Staff who change a syringe should not find the manifold's screws under their fingers. Please design the cover that closes the manifold's front and ends.

The manifold is a bar 166 long, 32 high and 14.5 mm thick, on a flat support 183 mm wide. Measure from that support's face, the centreline and the manifold's lower edge. Six button heads, 5.7 mm across and 1.65 mm high, stand on the manifold's front at y = 0 and ±62.4, heights 3.5 and 22.5. The support has M4 threads at y = ±87.5, height 12, and can take 10 mm of screw.

Tubes leave the manifold's top, and syringes enter from below with shoulders 1 mm under its lower edge, so both of those sides must stay open. The cover has to come off to the front while tubes and syringes are in place. It carries only handling loads. 300 a year, indoors.

Open above and below, closed in front and at the ends: that is a shallow channel, slid on from the front. I mill it from aluminium 6061-T6 and anodise it black, 183 × 32 × 19.5 mm, so its sides line up with the support.

The recess is 166.4 mm long and 14.6 mm deep. It clears the manifold by 0.2 mm at each end and 0.1 mm in front, and the end legs bear on the support. The front wall is 4.9 mm. Three upright grooves inside it, 7 mm wide and 2 mm deep, take the button heads in pairs and leave 2.9 mm of wall.

Each leg is 8.3 mm wide and has a 4.5 mm hole for its M4 screw. A round 8 mm notch would just reach the outer edge and leave no wall there, so the notch is open to the side. It is 4.2 mm deep, which sinks the 4 mm head. Outer edges have 0.5 mm chamfers.

CAD program (OpenSCAD, mm):

```openscad
/*
Valve cover, lying on its front.

x runs along the brief's y, y up from the manifold's lower edge, and z from the cover's front to the support's face at 19.5.
The heights among the constants count from a floor 204 below that edge.
*/

$fn = 96;
eps = 0.01;

CLEARANCE = 4.5;
CHANNEL_PITCH = 20.8;
HEAD_W = 183;
HEAD_TOP = 236;
HEAD_R = 3;
HEAD_EDGE = 0.5;
MANIFOLD_Z = 204;
MANIFOLD_L = 166;
MANIFOLD_T = 14.5;
VALVE_COVER_T = 19.5;
HEAD_SCREWS = [for (y = [-87.5, 87.5]) [y, 216]];
HEAD_NOTCH = [8, 4.2];
MANIFOLD_RECESS = [MANIFOLD_L + 0.4, MANIFOLD_T + 0.1];
MANIFOLD_SCREW_Y = [for (k = [-3, 0, 3]) k * CHANNEL_PITCH];
MANIFOLD_SCREW_Z = [207.5, 226.5];  // from the front, under the cover
HEAD_GROOVE = [7, 2];

MANIFOLD_H = HEAD_TOP - MANIFOLD_Z;
GROOVE_L = MANIFOLD_SCREW_Z[1] - MANIFOLD_Z;


// Rounded plate, chamfered around both faces.
module plate() {
    hull()
        for (x = [-HEAD_W / 2 + HEAD_R, HEAD_W / 2 - HEAD_R], y = [HEAD_R, MANIFOLD_H - HEAD_R])
            translate([x, y, 0]) {
                cylinder(h = VALVE_COVER_T, r = HEAD_R - HEAD_EDGE);
                translate([0, 0, HEAD_EDGE])
                    cylinder(h = VALVE_COVER_T - 2 * HEAD_EDGE, r = HEAD_R);
            }
}

// Slot of width d between the centres a and b.
module slot(a, b, d, h) {
    linear_extrude(height = h)
        hull()
            for (p = [a, b])
                translate(p) circle(d = d);
}

difference() {
    plate();

    // recess for the manifold
    translate([-MANIFOLD_RECESS[0] / 2, -1, VALVE_COVER_T - MANIFOLD_RECESS[1]])
        cube([MANIFOLD_RECESS[0], MANIFOLD_H + 2, MANIFOLD_RECESS[1] + eps]);

    // grooves over the manifold's screws
    translate([0, 0, VALVE_COVER_T - MANIFOLD_RECESS[1] - HEAD_GROOVE[1]])
        for (y = MANIFOLD_SCREW_Y)
            slot([y, 0], [y, GROOVE_L], HEAD_GROOVE[0], HEAD_GROOVE[1] + eps);

    // notches and holes for the head's screws
    for (s = HEAD_SCREWS)
        translate([s[0], s[1] - MANIFOLD_Z, -eps]) {
            slot([0, 0], [sign(s[0]) * HEAD_NOTCH[0], 0], HEAD_NOTCH[0], HEAD_NOTCH[1] + eps);
            cylinder(h = VALVE_COVER_T + 2 * eps, d = CLEARANCE);
        }
}
```
